An outdoor disconnector on a line pole needs a rear rail that joins three cross members and bolts to the pole's bracket; 1,500 a year, for 25 years at -60 to +40 °C. Along the rail from the middle phase, the members' ends, 70 mm wide, stand at -400, 0 and 400 mm in one upright plane, 10 to 45 mm above the bracket; the bolt row lies 30 mm behind that plane and needs 11 mm holes at -427.5, 47.5 and 432.5 mm and 14 x 30 mm slots, long along the row, at -115, -55, 195 and 255 mm. A 58 x 28 mm rating plate faces backward at 400 mm, 26 mm up, on two 3 mm rivets 44 mm apart, and line pull can lift the rail with 600 N x 322 / 400 - 190 N = 290 N.

Three members have to be tied to one row of bolts behind them. An angle does this in one piece: its upright closes the members' ends, and its foot turns backward to the bolts. It is laser cut from 4 mm S235, which welds readily, and bent.

The 45 mm upright ends level with the members' tops. The foot is also 45 mm wide, which leaves 8 mm of metal behind the slots. The bend ends 8 mm from the members' plane and the slots begin at 23 mm, so bending doesn't distort them and washers lie flat.

If one bolt took the whole 290 N lift, 22 mm from the bend, a 45 mm length of foot would see 290 x 22 / 120 = 53 MPa. At 900 mm long, the rail runs 17.5 mm past the centre of its last hole.

The 3.2 mm rivet holes are drilled. Zinc plating and paint go on after the frame is welded.

The model, in build123d:

```python
"""Rear rail."""

from build123d import *

RIVET_HOLE = 3.2
POLE_PITCH = 400
FRAME_T, FRAME_BEND = 4, 4
RAIL_L, RAIL_W, RAIL_H = 900, 45, 45
MOUNT_ROWS = 400
MOUNT_HOLE, MOUNT_HOLE_X = 11, (-427.5, 47.5, 432.5)
MOUNT_SLOT, MOUNT_SLOT_X = (30, 14), (-115, -55, 195, 255)
CROSS_L = 340
RATING_RIVETS = 44
RATING_Z = 26
RATING_HOLES = [(POLE_PITCH + side * RATING_RIVETS / 2, RATING_Z) for side in (-1, 1)]


def corners(sketch, *points):
    """The vertices of a sketch at the given points."""
    return [sketch.vertices().sort_by_distance((*point, 0))[0] for point in points]


def bent_section(points, thickness, radius):
    """The section of a bent strip along its middle line, with this inside radius at each bend."""
    line = [Vector(point) for point in points]
    ways = [(b - a).normalized() for a, b in zip(line, line[1:])]
    mitres = [Vector(-a.Y - b.Y, a.X + b.X) * (thickness / 2 / (1 + a.dot(b))) for a, b in zip(ways[:1] + ways, ways + ways[-1:])]
    left, right = ([tuple(point + mitre * side)[:2] for point, mitre in zip(line, mitres)] for side in (1, -1))
    with BuildSketch() as section:
        Polygon(*right, *left[::-1], align=None)
        for k in range(1, len(line) - 1):
            inner, outer = (left[k], right[k]) if ways[k - 1].cross(ways[k]).Z > 0 else (right[k], left[k])
            fillet(corners(section, inner), radius)
            fillet(corners(section, outer), radius + thickness)
    return section.sketch


def make_front_rail():
    middle = FRAME_T / 2
    section = bent_section([(-RAIL_W, middle), (-middle, middle), (-middle, RAIL_H)], FRAME_T, FRAME_BEND)
    row = (CROSS_L - MOUNT_ROWS) / 2
    with BuildPart() as rail:
        extrude(Plane.YZ * section, amount=RAIL_L / 2, both=True)
        with BuildSketch():
            with Locations([(x, row) for x in MOUNT_HOLE_X]):
                Circle(MOUNT_HOLE / 2)
            with Locations([(x, row) for x in MOUNT_SLOT_X]):
                SlotOverall(*MOUNT_SLOT)
        extrude(amount=FRAME_T, mode=Mode.SUBTRACT)
    return rail.part


with BuildPart() as rail:
    mirror(make_front_rail(), about=Plane.XZ)
    with BuildSketch(Plane.XZ):
        with Locations(RATING_HOLES):
            Circle(RIVET_HOLE / 2)
    extrude(amount=-FRAME_T, mode=Mode.SUBTRACT)

result = rail.part
```
